- Carries the ball-nosed barrel of a fibre collimator on the bench of a laser interferometer head. The barrel rocks in any direction to aim the beam, then locks.
- Datum: the corner of bench seat, front shoulder and side shoulder. X runs rearward, Y along the front shoulder, Z up.
- Bench: stainless 304; seat 8 mm in X, 30.5 mm in Y; shoulders 1.5 mm high. M2.5 through threads, 4.5 mm deep, at X 4, Y 4 and 26.
- Beam: along X at Y 15, Z 6.5.
- Barrel: ball radius 5 mm, centre at X 11.07; flange front at X 9.07. The 5 mm collimator passes through to X −1.
- Three M2 screws through the flange, tips at X 4.57: one 6.5 mm above the beam, two 2.5 mm below it and 6 mm to either side.
- Lid underside: Z 16.5.
- The housing takes lead pull. 15 to 30 °C, beside clean optics.
- 150 a year, from a machining shop without mould budget.

The ball must sit on the beam axis and stay there while three screws rock it. A 90° cone does this: a ball of 5 mm radius touches it on a 7.07 mm circle, between the 8 mm mouth and the 6 mm bore. The bore leaves 0.5 mm round the collimator, so it can tilt 0.5 / 11.07 = 45 mrad.

I mill it from stainless 303, which cuts freely and expands like the 304 bench. Cone, M2 threads and sole are cut in one set-up, because the cone's height above the sole sets the beam height. Passivating follows.

The block is 8 x 30 x 15.5 mm. Its 8 mm fills the seat's depth; its height leaves 1.5 mm of metal above the top thread and 1 mm of air under the lid. The M2 threads are 5.5 mm deep, and the screws enter 3.4 mm, which leaves travel for aiming.

The two M2.5 screws stand outside the tilt screws. Their heads sit in 3.5 mm counterbores, 12 mm above the sole, so 16 mm screws enter the bench by 4 mm without coming through.

The part in CadQuery (millimetres):

```python
"""Collimator mount. A cone in the rear face centres the barrel's ball nose.

The origin is the middle of the sole, and x runs forward: the brief's X is 4 - x, its Y is 15 + y, its Z is z.
"""

import cadquery as cq

CLEAR = {2: 2.4, 2.5: 2.9, 3: 3.4, 4: 4.5}
CORE = {2: 1.6, 2.5: 2.05, 3: 2.5}
CBORE = {2.5: 5, 4: 8}
TAP_DEPTH = 5.5
BASE_Z = 4.5  # height of the housing's seat; only the beam's height above the bench seat shapes the mount
BEAM_Z = BASE_Z + 21
PRISM = 10
OPTICS_Z = BEAM_Z - PRISM / 2
STEP_Z = OPTICS_Z - 1.5  # steps whose shoulders place collimator mount and detector holder
UNIT_H, UNIT_SEAT = 15.5, 12
MOUNT_L = 8
MOUNT_W = 30
MOUNT_BORE = 6
SEAT_D = 8
MOUNT_SCREWS = [(0, -11), (0, 11)]
TILT_SCREWS = [(0, 6.5), (-6, -2.5), (6, -2.5)]  # uneven, so that the barrel keys the fibre's slow axis at 45 degrees

rear = cq.Plane((-MOUNT_L / 2, 0, BEAM_Z - STEP_Z), (0, -1, 0), (-1, 0, 0))
mount = (
    cq.Workplane("XY")
    .box(MOUNT_L, MOUNT_W, UNIT_H, centered=(True, True, False))
    .copyWorkplane(cq.Workplane(rear))
    .cskHole(MOUNT_BORE, SEAT_D, 90)
    .pushPoints(TILT_SCREWS)
    .hole(CORE[2])
    .pushPoints(TILT_SCREWS)
    .hole(2, TAP_DEPTH)
    .copyWorkplane(cq.Workplane("XY", origin=(0, 0, UNIT_H)))
    .pushPoints(MOUNT_SCREWS)
    .cboreHole(CLEAR[2.5], CBORE[2.5], UNIT_H - UNIT_SEAT)
)

result = mount
```
